On the hour a clock's rack must fall; afterwards it must be lifted again by the arbor that turns once an hour. This cam does both. 10,000 a year.

Datum: that arbor's axis, seen from the front; it turns clockwise.
- Its seat is 3.05 mm thick with a flat 1.11 mm from the axis, facing 3 o'clock on the hour. There is 1.2 mm of room along it.
- The rack pivots at (−12.73, −12.73). Its finger is 16.5 mm long and stands at 89° from x when lifted; its end is 0.9 mm wide, measured toward the pivot, and slants back, so that its inner corner stands at 90°. It falls clockwise by up to 30.4°, to a stop of its own.
- The rack's weight gives 7 N mm.
- The hammer is out of the rack's way only from 5.1 to 30 minutes past; lift within that time. Then hold the rack until the hour.
- A pinion's teeth come within 13.6 mm of the axis.

The arbor can spare about 4 N mm.

The lifted finger stands 13.0 mm from the arbor, which sets the largest radius and leaves 0.6 mm to the pinion. The lowest part is cut for a fall of 31.25°, a little more than the rack can make, so the finger rests on its own stop and not on the cam. The radius there is 4.1 mm.

The rise is laid out from 5.5 to 29 minutes. Because of that spare depth, it meets even a fully fallen finger only at 5.6 minutes, at the inner corner of the finger's end. That is 0.5 minutes after the hammer is clear. Spreading the lift over 141° keeps the torque low and nearly even: 7 × 31.25/141 = 1.6 N mm before friction. The cam then runs at full radius until the hour.

The drop face follows the finger's path and leans back by 6° at its foot, so the falling finger does not scrape.

C45 strip, 1 mm thick, is blanked, and its edge polished where the finger rubs. A flat in the 3 mm bore, broached 1.1 mm from the centre, times the cam without any setting.

CAD program (CadQuery, mm):

```python
"""Cam. It lifts the rack at an even torque in the first half hour, and lets it fall on the hour."""

from math import cos, radians, sin, sqrt
import cadquery as cq

CENTRE = cq.Vector(0, 108.8)
WHEEL_T = 1


def polar(radius, angle):
    return cq.Vector(radius * cos(radians(angle)), radius * sin(radians(angle)))


RACK_DISTANCE = 18
RACK_ANGLE = 45
FINGER_L = 16.5
FINGER_ANGLE = 44
RACK_STEP = 2.5
RACK = CENTRE - polar(RACK_DISTANCE, RACK_ANGLE)
CAM_KEY = (3, 1.1)
LIFT_MINUTES = (5.5, 29)


def finger(teeth):
    """Where the rack's finger stands, from the centre arbor, when the rack has fallen so many teeth."""
    return RACK - CENTRE + polar(FINGER_L, RACK_ANGLE + FINGER_ANGLE - teeth * RACK_STEP)


def keyed_hole(d, flat, depth):
    """A bore with a flat toward +x."""
    y = sqrt((d / 2) ** 2 - flat ** 2)
    return (
        cq.Workplane("XY")
        .moveTo(flat, -y)
        .lineTo(flat, y)
        .threePointArc((-d / 2, 0), (flat, -y))
        .close()
        .extrude(depth)
    )


def under(follower, minute):
    """The point of a cam on the centre arbor, as it stands on the hour, that meets a follower at that minute."""
    a = radians(6 * minute)
    return cq.Vector(
        follower.x * cos(a) - follower.y * sin(a),
        follower.x * sin(a) + follower.y * cos(a),
    )


start, end = LIFT_MINUTES
rise = [under(finger(12.5 * (1 - k / 6) * (1 - k / 40)), start + (end - start) * k / 6) for k in range(7)]

result = (
    cq.Workplane("XY")
    .moveTo(rise[0].x, rise[0].y)
    .threePointArc(rise[1], rise[2])
    .threePointArc(rise[3], rise[4])
    .threePointArc(rise[5], rise[6])
    .threePointArc(under(finger(0), 45), finger(0))
    .threePointArc(under(finger(6), -0.6), under(finger(12.5), -1))
    .threePointArc(under(finger(12.5), 3), rise[0])
    .close()
    .extrude(WHEEL_T)
    .cut(keyed_hole(*CAM_KEY, WHEEL_T))
)
```
